The door of a benchtop oven turns on two pins, one at the bottom and one at the top. This bracket carries the bottom pin's bush and all of the door's weight.

Positions in mm: x from the cabinet's left side, y forward of its front face, z up from the bench.
- Pin axis: x 842, y 51.
- Bush: bronze, 12 outside, to be pressed in. Its flange is 2 thick and carries a 1.6 washer, on which the door's underside rests at z 38.5.
- Cabinet front: flat, lower edge at z 30, right edge at x 860. Two M6 nuts sit behind it at x 809 and 839, z 54.9.
- The shut door's back is at y 36.
- Door: 16 kg. Someone may lean on its handle with 200 N. The bracket then bears 357 N down and about 290 N sideways.
- It is in view, near solvents, and gets wiped.
- 300 a year; no press tools.

The bracket is an angle, cut from 4 mm sheet and bent once. Its arm runs forward under the door. Its leg turns up behind the door, because the cabinet ends just below the arm and offers no place for screws there.

The whole weight acts 51 mm in front of the cabinet, so bending at the fold decides the thickness. Averaged over the 56 mm width, the downward load alone gives 357 × 49 × 6 / (56 × 4²) = 117 MPa. In 3 mm sheet it would be about 210 MPa, which is the proof stress of 304.

The eye is drilled and reamed after bending, to 11.98 mm, so the 12 mm bush is held by its press fit. The arm ends 5 mm beyond the bush. Holes of 6.6 mm for the M6 screws leave a little play to align the door.

Stainless steel needs no paint, which would spoil the reamed seat and suffer from solvents. The bracket is tumbled and polished, since it is in view.

The model, in build123d:

```python
"""Lower hinge. Its origin is the brief's x 824, y 0, z 30.9: the middle of its width, on the cabinet's front, level with the arm's underside.

Here y runs back, into the cabinet, so the arm lies at negative y."""

from build123d import *

CLEAR = {3: 3.4, 4: 4.5, 5: 5.5, 6: 6.6, 8: 9}
PRESS = 0.02
SHEET = 1
BEND_R = 2
CHAMBER_X = 493
DOOR_GAP = 36
PIVOT = (349, -15)
HINGE_X, HINGE_Y = CHAMBER_X + PIVOT[0], PIVOT[1] - DOOR_GAP
HINGE_W, HINGE_LEG, HINGE_ARM, HINGE_T, HINGE_MID, HINGE_PITCH, HINGE_DROP = 56, 40, 62, 4, 824, 30, 24
HINGE_EYE = (HINGE_X - HINGE_MID, HINGE_Y)
BUSH_D = 12
CUT = Mode.SUBTRACT
ACROSS = {"X": (Plane.YZ, Vector(1, 0, 0)), "Y": (Plane.XZ, Vector(0, 1, 0)), "Z": (Plane.XY, Vector(0, 0, 1))}
ORIGIN = ((0, 0),)


def prism(axis, sketch, start, end, mode=Mode.ADD):
    """Extrudes a sketch along an axis; its two coordinates are the other axes, in the order x, y, z."""
    plane, way = ACROSS[axis]
    extrude(Pos(way * start) * (plane * sketch), amount=end - start, dir=way, mode=mode)


def outline(*points):
    with BuildSketch() as s:
        with BuildLine():
            Polyline(*points, close=True)
        make_face()
    return s.sketch


def discs(d, places=ORIGIN, bore=0):
    with BuildSketch() as s:
        with Locations(*places):
            Circle(d / 2)
            if bore:
                Circle(bore / 2, mode=CUT)
    return s.sketch


def bent(points, t=SHEET, r=BEND_R):
    """Section of sheet with square bends of inside radius r. The metal lies to the left of the line through the points."""
    path = [Vector(p) for p in points]
    ways = [(b - a).normalized() for a, b in zip(path, path[1:])]
    lefts = [Vector(-w.Y, w.X) * t for w in ways]
    other = [p + a + b for p, a, b in zip(path, [Vector(), *lefts], [*lefts, Vector()])]
    with BuildSketch() as s:
        add(outline(*path, *other[::-1]))
        for k in range(1, len(path) - 1):
            outer, inner = (path[k], other[k]) if ways[k - 1].cross(ways[k]).Z > 0 else (other[k], path[k])
            fillet(s.vertices().sort_by_distance(inner)[0], r)
            fillet(s.vertices().sort_by_distance(outer)[0], r + t)
    return s.sketch


half = HINGE_W / 2
with BuildPart() as p:
    prism("X", bent([(-HINGE_ARM, 0), (0, 0), (0, HINGE_LEG)], HINGE_T, HINGE_T + 1), -half, half)
    fillet(p.edges().filter_by(Axis.Z).group_by(Axis.Y)[0], 5)
    fillet(p.edges().filter_by(Axis.Y).group_by(Axis.Z)[-1], 3)
    prism("Y", discs(CLEAR[6], [(s * HINGE_PITCH / 2, HINGE_DROP) for s in (-1, 1)]), -HINGE_T, 0, CUT)
    prism("Z", discs(BUSH_D - PRESS, [HINGE_EYE]), 0, HINGE_T, CUT)

result = p.part
```
